In an electric cylinder, a pair of ball bearings takes the screw's thrust. This part holds their outer rings in the block when the rod pulls, and carries the rear end stop. Measure z forward from the rings' front face.

What it meets:
- outer rings 35 across; the inner rings, 22 across, turn and must not be touched;
- the 20 mm screw, which turns through the middle;
- the block: a recess 55 across with its floor at z = -0.6, and six M4 threads, 12 deep, on a 44 circle;
- a polyurethane buffer, 34 outside, 24 inside and 10 thick, whose front must stand at z = 20.

At full crush, moving screw heads come down to z = 10 everywhere outside a 37 mm circle. Nothing may stand higher there, fasteners included. The pull peaks at 3,790 N. We need 500 a year.

The heads' limit at z = 10 sets the shape: a flat flange for the screws and a raised boss for the buffer.

The flange is 6 mm thick, so M4 cap heads, 4 mm high, end exactly at z = 10. The boss is 36 across, inside the 37 mm circle, and rises to z = 11. A recess 34.2 across and 1 deep locates the buffer, whose front then stands at z = 20.

The rear face is relieved to 29 across and 1.5 deep, so it presses on the outer rings only. The rest of the bore is 22, which leaves 1 mm around the screw.

Six screws share 3,790 N: 632 N each, or 72 MPa in an M4. The flange is 54.9 across, for an easy fit in the recess.

It is turned from free-cutting steel, drilled in a jig and blackened. Steel keeps the thin flange stiff under the screw heads.

The model, in FreeCAD:

```python
"""Retainer."""

import math
import FreeCAD as App
import Part
from FreeCAD import Vector

LEAD_IN = 0.5  # chamfer on the flange's outer edges
CLEAR = {4: 4.5, 5: 5.5, 6: 6.6, 8: 9}
SHOULDER_BORE = 29
RETAINER_D, RETAINER_T, RETAINER_PLAY = 55, 6, 0.1
RETAINER_BOSS, RETAINER_L, RETAINER_BORE, RETAINER_RELIEF = 36, 11, 22, 1.5
RETAINER_PCD = 44
RETAINER_SCREW = 4
RETAINER_SCREWS = 6
BUFFER_SEAT, BUFFER_PLAY = 1, 0.2
REAR_BUFFER = (34, 24, 10)  # polyurethane, 90 Shore A; it gives 6 and takes some 30 J before metal meets


def circle(pcd, angles):
    return [(pcd / 2 * math.cos(math.radians(a)), pcd / 2 * math.sin(math.radians(a))) for a in angles]


def evenly(count, first=0):
    return [first + 360 * k / count for k in range(count)]


RETAINER_HOLES = circle(RETAINER_PCD, evenly(RETAINER_SCREWS))


def half_section(points):
    """The face of a turned shape, through points (diameter, z)."""
    corners = [Vector(d / 2, 0, z) for d, z in points]
    return Part.Face(Part.makePolygon(corners + corners[:1]))


def plain(d, z0, z1, edge=LEAD_IN):
    """The profile of a plain diameter, chamfered at both ends; a negative edge gives a bore."""
    return [(d - 2 * edge, z0), (d, z0 + abs(edge)), (d, z1 - abs(edge)), (d - 2 * edge, z1)]


RETAINER_OUTSIDE = [*plain(RETAINER_D - RETAINER_PLAY, 0, RETAINER_T), (RETAINER_BOSS, RETAINER_T), (RETAINER_BOSS, RETAINER_L)]
RETAINER_INSIDE = [(SHOULDER_BORE, 0), (SHOULDER_BORE, RETAINER_RELIEF), (RETAINER_BORE, RETAINER_RELIEF), (RETAINER_BORE, RETAINER_L - BUFFER_SEAT),
                   (REAR_BUFFER[0] + BUFFER_PLAY, RETAINER_L - BUFFER_SEAT), (REAR_BUFFER[0] + BUFFER_PLAY, RETAINER_L)]

section = half_section(RETAINER_OUTSIDE + RETAINER_INSIDE[::-1])
retainer = section.revolve(Vector(0, 0, 0), Vector(0, 0, 1), 360)
for x, y in RETAINER_HOLES:
    retainer = retainer.cut(Part.makeCylinder(CLEAR[RETAINER_SCREW] / 2, RETAINER_T + 2, Vector(x, y, -1)))

result = retainer
Part.show(result)
```
